This container carries 8 kg of dry powder at 0.8 kg/l under a spraying drone and feeds it by gravity to two outlets; 120 are built a year, with little money for tooling. Heights count from the floor plate, lengths from its centre. Each outlet is centred 140 mm to the left or right and ends 5 mm up, where it joins a plastic flange with a 55 x 35 mm mouth. Through each mouth a rocking wire agitator reaches up to about 42 mm. The container slides in lengthwise between 18 mm posts that stand at 128 mm both ways, leaving 238 mm between them. Rubber pads 16 mm wide then press on its flanks at each post, from 140 to 160 mm up, reaching in to 108 mm from the middle when free. A deck 248 mm up covers everything within 132 mm of the centre, yet both ends must be filled from above. Under the deck, at each post, a 2 mm gusset runs 60 mm down the post and 60 mm in across the container, its free edge hollowed to a 110 mm radius. A soft lid, whose rim hangs 4 mm below the top of its neck, closes one filler, and a rubber plug for a 50 mm hole the other. It must resist damp and common forestry powders.

Ten litres are needed, and this body holds 11.5 if it is filled level. It is rotationally moulded in HDPE with a 2.5 mm wall: the mould is cheap, the shape is hollow in one piece, and the material resists chemicals and welds to flanges of the same plastic.

The body is 232 mm wide, which leaves 3 mm to each post as it slides in. Two funnels run from 60 x 40 mm feet up to a rounded ridge about 133 mm above the floor. Their flattest walls lie at 50 degrees; steeper ones would cost height or volume, so the agitators have to keep the powder from arching over the outlets. Above the ridge the powder is shared.

Two round-edged grooves, 7 mm deep and about 18 mm wide at the floor, run up one flank, over the top and down the other. They take the four pads, which limit how far the body can shift lengthwise.

The deck covers the middle, so the fillers sit at the ends and lean outward by 21 degrees. One is a 41 x 92 mm opening, the other a 50 mm round hole above the far funnel. Both are routed open after moulding. Powder poured in at the ends slopes down towards the middle: at 35 degrees it leaves about 3.3 litres empty under the deck, and only about 8.2 litres, or 6.6 kg, go in. To load the full 8 kg, the crew must rake it towards the middle through both fillers and top up. The upper shoulders have a 68 mm radius, which clears the gussets under the deck by about 3 mm as the body slides in.

The model, in build123d:

```python
"""Hopper. Holds 11.5 litres; each funnel has its own filler.

Z counts from the ground: the floor plate's top is at z = 220. X runs lengthwise from the plate's centre.
"""

import functools
import math
from build123d import *

DOWN = (Align.CENTER, Align.CENTER, Align.MAX)
HOOP_D = 18
HOOP_Z = 207
POST_XY = 128
FLOOR_T, FLOOR_Z = 4, HOOP_Z + HOOP_D / 2
FLOOR_TOP = FLOOR_Z + FLOOR_T
HOPPER_L, HOPPER_W, HOPPER_TOP, HOPPER_CREASE, HOPPER_SHOULDER_R, HOPPER_END_R, FUNNEL_R = 356, 232, 454, 355, 68, 12, 6
HOPPER_WALL = 2.5
GROOVE_W, GROOVE_DEPTH = 16, 7
FEED_X, BOX_L, BOX_W = 140, 60, 40
FLANGE_T = 5
FUNNEL_Z = FLOOR_TOP + FLANGE_T
NECK_L, NECK_W, NECK_R, NECK_X, NECK_TOP, NECK_FOOT, NECK_LEAN, NECK_BLEND_R = 61, 112, 22, 181, 459, 360, 21, 10
NECK_EDGE_R = 4
FILLER_INSET = 10
PORT_X = -176
PORT_NECK_D = 66
PORT_D = 50
BOX_IN, BOX_OUT = FEED_X - BOX_L / 2, FEED_X + BOX_L / 2


def barrel(inset, x0, x1, edge_r):
    """A length of the hopper's upper section, open downward."""
    with BuildPart() as part:
        with BuildSketch(Plane.YZ.offset(x0)) as section:
            with Locations((0, HOPPER_TOP - inset)):
                Rectangle(HOPPER_W - 2 * inset, HOPPER_TOP - FLOOR_Z + 40, align=(Align.CENTER, Align.MAX))
            fillet(section.vertices().group_by(Axis.Y)[-1], HOPPER_SHOULDER_R - inset)
        extrude(amount=x1 - x0)
        if edge_r:
            fillet([e for e in part.edges() if e.center().Z > FLOOR_Z and e.bounding_box().size.X < 0.01], edge_r)
    return part.part


def funnels(inset, below):
    """The sloping walls of both funnels, carried on upward."""
    drop = HOPPER_CREASE - FUNNEL_Z

    def wall(at_mouth, at_crease, z, way):
        slope = (at_crease - at_mouth) / drop
        return at_mouth + slope * (z - FUNNEL_Z) + way * inset * math.hypot(1, slope)

    low, high, notch = FUNNEL_Z - below, NECK_TOP + 20, HOPPER_CREASE + inset * math.hypot(1, drop / BOX_IN)
    ends = [(wall(BOX_IN, 0, low, 1), low), *[(wall(BOX_OUT, HOPPER_L / 2, z, -1), z) for z in (low, high)]]
    sides = [(wall(BOX_W / 2, HOPPER_W / 2, z, -1), z) for z in (low, high)]
    with BuildPart() as part:
        with BuildSketch(Plane.XZ) as front:
            Polygon((0, notch), *ends, *[(-x, z) for x, z in ends[::-1]], align=None)
            fillet([v for v in front.vertices() if abs(v.X) < 1], FUNNEL_R + 2 + inset)
        extrude(amount=HOPPER_W, both=True)
        with BuildSketch(Plane.YZ):
            Polygon(*sides, *[(-y, z) for y, z in sides[::-1]], align=None)
        extrude(amount=HOPPER_L, both=True, mode=Mode.INTERSECT)
        fillet([e for e in part.edges() if e.bounding_box().size.Z > 1], FUNNEL_R - inset)
    return part.part


def neck(section, x, top, inset):
    """A filler neck, which leans outward; x is its middle at NECK_TOP."""
    lean = math.radians(math.copysign(NECK_LEAN, x))
    with BuildPart() as part:
        extrude(section.moved(Pos(x + (top - NECK_TOP) * math.tan(lean), 0, top)), (top - NECK_FOOT) / math.cos(lean), dir=(-math.sin(lean), 0, -math.cos(lean)))
        fillet(part.edges().group_by(Axis.Z)[-1], NECK_EDGE_R - inset)
    return part.part


def neck_section(inset):
    with BuildSketch() as section:
        RectangleRounded(NECK_L - 2 * inset / math.cos(math.radians(NECK_LEAN)), NECK_W - 2 * inset, NECK_R - inset)
    return section.sketch


def neck_blend(inset):
    """The fillet round the main neck's root, which runs out under the lid."""
    end, tall = barrel(inset, 0, HOPPER_L / 2 - inset, HOPPER_END_R - inset), neck(neck_section(inset), NECK_X, NECK_TOP + 20, inset)
    with BuildPart() as blend:
        add(end)
        add(tall)
        fillet(blend.edges(Select.NEW), NECK_BLEND_R + inset)
        with Locations((NECK_X + NECK_R / 2, 0, HOPPER_TOP - inset - 0.5)):
            Box(NECK_L, NECK_W + 4 * NECK_BLEND_R, HOPPER_TOP - NECK_FOOT, align=DOWN, mode=Mode.INTERSECT)
    return blend.part


@functools.cache
def hopper_body(inset, below=0):
    edge_r, near, far = HOPPER_END_R - inset, POST_XY - GROOVE_W / 2 - inset, POST_XY + GROOVE_W / 2 + inset
    lengths = [barrel(inset, -near, near, edge_r), barrel(inset + GROOVE_DEPTH, -far - 15, far + 15, 0),
               barrel(inset, far, HOPPER_L / 2 - inset, edge_r), barrel(inset, inset - HOPPER_L / 2, -far, edge_r)]
    with BuildSketch() as port:
        Circle(PORT_NECK_D / 2 - inset)
    slopes = funnels(inset, below)
    necks = [neck(neck_section(inset), NECK_X, NECK_TOP - inset, inset), neck(port.sketch, PORT_X, NECK_TOP - inset, inset), neck_blend(inset + 0.15)]
    with BuildPart() as body:
        for length in lengths:
            add(length)
        add(slopes, mode=Mode.INTERSECT)
        for part in necks:
            add(part)
    return body.part


FILLER = (NECK_L - 2 * FILLER_INSET, NECK_W - 2 * FILLER_INSET, NECK_R - FILLER_INSET)

outer, inner = hopper_body(0), hopper_body(HOPPER_WALL, 2)
with BuildPart() as hopper:
    add(outer)
    add(inner, mode=Mode.SUBTRACT)
    with BuildSketch(Plane.XY.offset(NECK_TOP)):
        with Locations((NECK_X, 0)):
            RectangleRounded(*FILLER)
        with Locations((PORT_X, 0)):
            Circle(PORT_D / 2)
    extrude(amount=-HOPPER_WALL - 1, mode=Mode.SUBTRACT)

result = hopper.part
```
